This part closes the gear room of a C-shaped pipe-welding head and carries the front ends of its gear shafts. The datum is the pipe's axis, with z = 0 on the housing's front face. Five fixed Ø6 pins with 0.6 mm end chamfers stand 3 mm out of that face at (±64.20, 74.04), (±35.17, 95.33) and (0, 103). Each loads this part with up to 200 N. A 4 × 9 × 4 mm ball bearing for the drive pinion sits at (0, 137), starting at z = 0.

A Ø140 hub, with a 91 mm gap of its own for the pipe, turns through the middle. A wear strip 4 mm wide and 1.5 mm thick, at radius 76 over 270°, must stand 0.42 mm proud towards the gears. The housing is 182 mm wide, with a 91 mm throat below and a 112 mm top edge at y = 161. A rotor turns 6 mm in front of its face. Spatter and dust are present; 150 are needed a year.

The rotor leaves 6 mm, so I make the cover 5 mm thick and keep 1 mm of running gap. It is milled from 6061 plate: five pin seats, a bearing seat and a shallow groove must all hold position from one face, which a bent sheet cannot do.

The pin seats are Ø6.03 and 3.5 mm deep, so all five fixed pins enter without reaching the bottom. The seat's 0.3 mm lead-in and the pin's 0.6 mm chamfer leave 2.1 mm of the 3 to bear. At 200 N on 6 × 2.1 mm the pressure is 16 MPa, which is little for 6061. The bearing seat is 4.1 mm deep and leaves 0.9 mm in front.

The strip's groove is 1.08 mm deep, which leaves the required 0.42 mm standing. The bore is Ø141.2, a 0.6 mm gap round the hub: narrow enough to hinder spatter, with no seal to drag. Where the hub's own 91 mm gap passes, the gear room lies open: spatter and dust can enter there, so the gears must be inspected and cleaned regularly. Of the fourteen M3 screws, twelve follow the rim and two stand beside the drive pinion, at (±14.5, 122.5). Their heads sink 3.2 mm, below the face that the rotor passes.

CAD program (CadQuery, mm):

```python
"""Gear cover. The housing's front face, on which the cover lies, is at z = -11 here; the cover's front is at z = -6."""

from math import acos, atan2, cos, degrees, hypot, radians, sin, sqrt
import cadquery as cq


def polar(r, angle, centre=(0, 0)):
    return centre[0] + r * cos(radians(angle)), centre[1] + r * sin(radians(angle))


def pairs(*spots):
    """Each spot and its twin on the left."""
    return [(side * x, y) for x, y in spots for side in (1, -1)]


CLEAR = {2.5: 2.9, 3: 3.4, 4: 4.5, 5: 5.5}
COUNTERBORE = {2.5: 5, 3: 6, 4: 8, 5: 10}
LEAD_IN, SINK = 0.3, 3.2
N7 = 0.01
GEAR_CUP = (6, 10, 8)
THROAT = 91
HOUSING_R = 91
HOUSING_TOP = 161
HOUSING_SHOULDER, HOUSING_CROWN = (87, 107), 56
COVER_FRONT = -6
COVER_BACK = -11
MOTOR_AT = (0, 137)
COVER_SCREWS = pairs((37, 152), (14.5, 151.5), (14.5, 122.5), (77, 104), *[polar(86.4, a) for a in (20, -18, -54)])
RING_TEETH = 160
TRAIN_TEETH = 36
PINION_TEETH = 32
GEAR_PIN_D = GEAR_CUP[0]
RING_HUB_R = 70
STRIP_R = 76
STRIP_W = 4
STRIP_ARC = 270
STRIP_SEAT = 1.08
MIDDLE_AT = (0, MOTOR_AT[1] - (PINION_TEETH + TRAIN_TEETH) / 2)
IDLER_AT = polar(TRAIN_TEETH, -12.3, MIDDLE_AT)  # this angle times the two output gears to the ring
OUTPUT_R, IDLER_R = (RING_TEETH + TRAIN_TEETH) / 2, hypot(*IDLER_AT)
OUTPUT_AT = polar(OUTPUT_R, degrees(atan2(IDLER_AT[1], IDLER_AT[0]) - acos((IDLER_R**2 + OUTPUT_R**2 - TRAIN_TEETH**2) / (2 * IDLER_R * OUTPUT_R))))
TRAIN = [OUTPUT_AT, IDLER_AT, MIDDLE_AT, (-IDLER_AT[0], IDLER_AT[1]), (-OUTPUT_AT[0], OUTPUT_AT[1])]
ROTOR_R = 115


def back():
    return cq.Workplane("XY", origin=(0, 0, COVER_BACK))


def corners(x, y):
    """Selects the upright edges at (x, y) and (-x, y)."""
    return cq.selectors.BoxSelector((-x - 1, y - 1, COVER_BACK - 1), (x + 1, y + 1, COVER_FRONT + 1))


def seat(points, d, depth):
    """A reamed or bored hole with a lead-in."""
    cutter = (
        cq.Workplane("XZ")
        .polyline([(0, 0), (d / 2 + LEAD_IN, 0), (d / 2, LEAD_IN), (d / 2, depth), (0, depth)])
        .close()
        .revolve(360, (0, 0, 0), (0, 1, 0))
        .val()
    )
    return back().pushPoints(points).eachpoint(lambda loc: cutter.moved(loc), useLocalCoordinates=True)


def horseshoe(bore_r, thickness):
    """The outline that housing and cover share."""
    (x, y), crown = HOUSING_SHOULDER, HOUSING_CROWN
    upper = (
        back()
        .polyline([(HOUSING_R, 0), (x, y), (crown, HOUSING_TOP), (-crown, HOUSING_TOP), (-x, y), (-HOUSING_R, 0)])
        .close()
        .extrude(thickness)
        .edges(corners(x, y))
        .fillet(40)
    )
    return (
        back()
        .circle(HOUSING_R)
        .extrude(thickness)
        .union(upper)
        .cut(back().circle(bore_r).extrude(thickness))
        .cut(back().center(0, -ROTOR_R / 2).rect(THROAT, ROTOR_R).extrude(thickness))
        .edges(corners(THROAT / 2, -sqrt(HOUSING_R**2 - THROAT**2 / 4)))
        .fillet(4)
    )


def strip_groove(width, depth):
    start, end = 90 - STRIP_ARC / 2, 90 + STRIP_ARC / 2
    inner, outer = STRIP_R - width / 2, STRIP_R + width / 2
    return (
        back()
        .moveTo(*polar(outer, start))
        .threePointArc(polar(outer, 90), polar(outer, end))
        .threePointArc(polar(width / 2, end + 90, polar(STRIP_R, end)), polar(inner, end))
        .threePointArc(polar(inner, 90), polar(inner, start))
        .threePointArc(polar(width / 2, start - 90, polar(STRIP_R, start)), polar(outer, start))
        .close()
        .extrude(depth)
    )


cover = (
    horseshoe(RING_HUB_R + 0.6, COVER_FRONT - COVER_BACK)
    .faces(">Z")
    .workplane(origin=(0, 0, COVER_FRONT))
    .pushPoints(COVER_SCREWS)
    .cboreHole(CLEAR[3], COUNTERBORE[3], SINK)
    .cut(strip_groove(STRIP_W + 0.5, STRIP_SEAT))
    .cut(seat(TRAIN, GEAR_PIN_D + 0.03, 3.5))
    .cut(seat([MOTOR_AT], 9 - N7, 4.1))
)

result = cover
```
